Batter and water may get spilt round the electrical socket that feeds a removable griddle. We need a seal between that socket and the plastic housing above it.

Take the socket's flange as datum, z = 0, with the socket's axis as centre. The socket's body is 28 x 12 mm with 2 mm corners and rises through the seal. The flange round it is 36 x 20 mm. The housing's flat underside lies at z = 2 mm, give or take a few tenths, and has a 29 x 13 mm hole for the body. The housing is lowered on from above and screwed down some way off, so the seal must not push it up hard. It stays in place for years at up to about 90 °C. Quantity: 2,000 a year.

A gap of 2 mm that varies by a few tenths calls for something soft and thick. A solid rubber ring would either miss the housing or lift it. I use closed-cell silicone sponge, 3 mm thick, which bears the heat. Closing to 2 mm squeezes it by a third, so an error of 0.3 mm still leaves it tight.

The hole is 28 x 12 mm with 2 mm corners, the socket's own outline, so the body locates the seal. A web 4 mm wide all round brings the outside to 36 x 20 mm, level with the flange. Against the housing, whose hole is 0.5 mm larger a side, 3.5 mm of that web seals. The outer corners have a 6 mm radius, which keeps the web 4 mm wide round the bend. It is a flat shape, cut from sheet with a steel-rule die.

CAD program (OpenSCAD, mm):

```openscad
// Socket seal. Sponge, squeezed by a third between the griddle's socket and the shell.

$fn = 96;

COUPLER_W = 28;
COUPLER_L = 12;
COUPLER_R = 2;
SEAL_T = 3;
SEAL_WEB = 4;

eps = 0.01;

// A rectangle with round corners, extruded from the XY plane.
module pad(width, length, radius, height) {
    linear_extrude(height)
        offset(r = radius)
            square([width - 2 * radius, length - 2 * radius], center = true);
}

difference() {
    pad(COUPLER_W + 2 * SEAL_WEB, COUPLER_L + 2 * SEAL_WEB, COUPLER_R + SEAL_WEB, SEAL_T);
    translate([0, 0, -eps])
        pad(COUPLER_W, COUPLER_L, COUPLER_R, SEAL_T + 2 * eps);
}
```
